Each folding arm of a six-armed drone is kept up by one thumb-operated catch, in dry air, at 18,000 a year. Measured along the arm from above its hinge pin, and up from the arm tube's axis, the catch turns on a 2 mm pin at (4, 12) in a channel 15.4 mm wide, with its floor at height 8.3 and its outer end at 28.2; inboard of -2 the channel has a ledge at 10.8. It must hook behind a fixed bridge whose top is at 10.8 and whose back face is at -9, and a 5 mm spring at 15 pushes up from the floor with 7 N when 6 mm long. The hinge pin lies 10 mm below the tube's axis; the arm weighs 0.13 kg, centred 140 mm out, and a landing may treble that load.

On landing the arm pulls with 3 x 0.13 x 9.81 x 0.14 = 0.54 N m. The hook acts about 20 mm above the hinge pin, so it holds 27 N. It is 10 mm wide and overlaps the bridge by 1.4 mm, which gives about 2 MPa; glass-filled nylon also keeps the hook's edge stiff.

A rocker lets the thumb press down to lift the hook. The spring acts 11 mm from the pivot and the dished pad about 18.6 mm, so the pad starts to move at 7 x 11 / 18.6 = 4 N. Eight degrees lift the hook 1.8 mm, clear of the bridge, before the pad's end meets the channel floor.

The hook's nose slopes, so that it rides over the bridge when the arm is swung up. At rest it stands 0.2 mm behind the bridge. The mould parts on the middle plane, and a slide forms the spring's pocket.

The model, in CadQuery:

```python
"""Arm catch. A rocker: the thumb presses its dished pad down, and its hook lifts off the bracket's bridge."""

import math
import cadquery as cq

DRAFT = 0.7
CATCH_PIVOT = (4, 12)
CATCH_PIN = 2
CATCH_HALF = 7.5
CATCH_END = 27.6
CHANNEL_FLOOR, LEDGE_TOP, LEDGE_BACK, CATCH_SPRING_X = 8.3, 10.8, -9, 15
CATCH_SPRING_D = 5
CATCH_FITTED = 6


def outline(corners, inset=0):
    """A closed wire through corners (x, y) or (x, y, radius), moved inward by inset."""
    points = [cq.Vector(c[0], c[1], 0) for c in corners]
    if sum(a.cross(b).z for a, b in zip(points, points[1:] + points[:1])) < 0:
        points, corners = points[::-1], corners[::-1]
    turns = []
    for k, point in enumerate(points):
        come, go = (point - points[k - 1]).normalized(), (points[(k + 1) % len(points)] - point).normalized()
        turn = math.atan2(come.cross(go).z, come.dot(go))
        inward = cq.Vector(-come.y - go.y, come.x + go.x, 0).normalized()
        point = point + inward * (inset / math.cos(turn / 2))
        if len(corners[k]) < 3:
            turns.append([point])
            continue
        way = math.copysign(1, turn)
        radius = max(corners[k][2] - way * inset, 0.2)
        run = radius * math.tan(abs(turn) / 2)
        middle = point + inward * (way * radius * (1 / math.cos(turn / 2) - 1))
        turns.append([point - come * run, middle, point + go * run])
    edges = []
    for here, there in zip(turns, turns[1:] + turns[:1]):
        if len(here) == 3:
            edges.append(cq.Edge.makeThreePointArc(*here))
        edges.append(cq.Edge.makeLine(here[-1], there[0]))
    return cq.Wire.assembleEdges(edges)


def two_way(corners, half):
    """An extrusion to both sides of its parting plane, with draft on each."""
    inset = half * math.tan(math.radians(DRAFT))
    sections = [
        outline(corners, i).moved(cq.Plane.named("XZ", (0, y, 0)).location)
        for y, i in [(half, inset), (0, 0), (-half, inset)]
    ]
    return cq.Workplane(obj=cq.Solid.makeLoft(sections, True))


back, (x, z) = LEDGE_BACK - 0.2, CATCH_PIVOT

body = two_way([(-4, LEDGE_TOP), (x - 3.2, LEDGE_TOP), (x - 1.6, z - 2.5, 1.5), (x + 1.6, z - 2.5, 1.5), (x + 3.6, 11.6), (CATCH_END, 11.6),
                (CATCH_END, 13.7, 0.7), (26, 14.1, 1), (22.6, 13.4, 4), (19.2, 15.5, 2), (x, 15.6, 8), (-4, 14.6)], CATCH_HALF)
crown = cq.Workplane("YZ", origin=(-20, 0, -8.2)).circle(24).extrude(60)
hook = two_way([(back - 3.6, 11.4), (back - 0.5, 9.4), (back + 0.25, 9.4), (back, LEDGE_TOP + 0.05), (-3, LEDGE_TOP + 0.05), (-3, 14.2), (back - 3.6, 13.4, 1)], 5)

pin_hole = cq.Workplane("XZ", origin=(x, 0, z)).circle((CATCH_PIN + 0.2) / 2).extrude(9, both=True)
pocket_radius = (CATCH_SPRING_D + 0.6) / 2
catch_pocket = cq.Solid.makeCone(
    pocket_radius,
    pocket_radius + CATCH_FITTED * math.tan(math.radians(DRAFT)),
    CATCH_FITTED,
    cq.Vector(CATCH_SPRING_X, 0, CHANNEL_FLOOR + CATCH_FITTED),
    cq.Vector(0, 0, -1),
)

result = body.intersect(crown).union(hook).cut(pin_hole).cut(cq.Workplane(obj=catch_pocket))
```
